The top of a hollow lifting ram must be closed and carry a removable stop, which keeps the ram from falling out of its carriage. Positions are from the ram's axis; backward is positive.

1. The ram is a tube 180 wide and 160 deep, wall 8, with 16 mm outer corners.
2. The stop is a 25 mm plate held by four M16 × 45 screws from above, at ±55 across and at 20 and 58 backward.
3. In a fall the carriage pushes the stop up at 162 backward. The stop yields at 34 kN, and this part must outlast it.
4. A light boom, 60 mm square, is welded on top in front of the axis.
5. Guide blocks slide onto the ram's back from above. Nothing may stand more than 15 mm behind the ram.
6. Twelve are needed a year.

Thread length decides the thickness. Screws of 45 mm through a 25 mm stop leave 20, so the cap is 20 mm S235 plate and the M16 threads use all of it.

The stop pries about its front edge, near the axis. The rear screws then carry 34 × 162 / (2 × (58 + 20² / 58)) = 42 kN each. Over roughly 750 mm² of thread in shear that is about 60 MPa, well within mild steel, so the threads outlast the stop.

The weld to the ram needs a groove. The cap is flush with the tube, which leaves no corner for a fillet, and a bead over the seam of a square edge may bite only 2 mm. The two rear screws pull 84 kN on 180 mm of rear edge, or 470 N/mm; on 2 mm that is about 235 MPa, the yield of S235. So the cap's lower edge has a bevel of 7 mm × 45° all round, and the cap stands on the inner 1 mm of the tube's wall. A weld with 5 mm of throat then carries about 95 MPa, and the stop bends first.

The outline is the ram's own, 180 × 160 with 16 mm corners. Nothing stands out at the back, and the guide blocks pass with the cap welded on. The same flat top takes the boom's weld. The plate is laser cut, bevelled and tumbled, and its four holes are drilled 14 mm and tapped M16, before welding. The weld is ground flush on the left, where the lift chain's channel is screwed flat against the ram and covers the seam. The model has plain 16 mm holes.

The model, in build123d:

```python
"""Ram cap."""

from collections import namedtuple
from functools import cache
from build123d import *

X = (1, 0, 0)
Y = (0, 1, 0)
Z = (0, 0, 1)
DOWN = (Align.CENTER, Align.CENTER, Align.MAX)
CUT = Mode.SUBTRACT
Tube = namedtuple("Tube", "w h wall")  # EN 10219, corner radius 2 x wall


def grid(xs, ys):
    return [(x, y) for x in xs for y in ys]


def seat(origin, z=Z, x=None):
    """The plane through origin that looks along z."""
    return Plane(origin, x_dir=x or (X if abs(z[0]) < 0.9 else Y), z_dir=z)


def level(z):
    return seat((0, 0, z))


RAM = Tube(180, 160, 8)
RAM_CAP_T = 20
RAM_CAP_BEVEL = 7  # on the lower edge, for the weld to the ram
TOP_STOP_SCREWS = grid((-55, 55), (20, 58))


def holes(face, spots, d, depth):
    with Locations(face), Locations(*spots):
        Cylinder(d / 2, depth, align=DOWN, mode=CUT)


@cache
def make_ram_cap():
    with BuildPart() as cap:
        with BuildSketch():
            RectangleRounded(RAM.w, RAM.h, 2 * RAM.wall)
        extrude(amount=RAM_CAP_T)
        chamfer(cap.faces().sort_by(Axis.Z)[0].edges(), RAM_CAP_BEVEL)
        holes(level(RAM_CAP_T), TOP_STOP_SCREWS, 16, RAM_CAP_T)
    return cap.part


result = make_ram_cap()
```
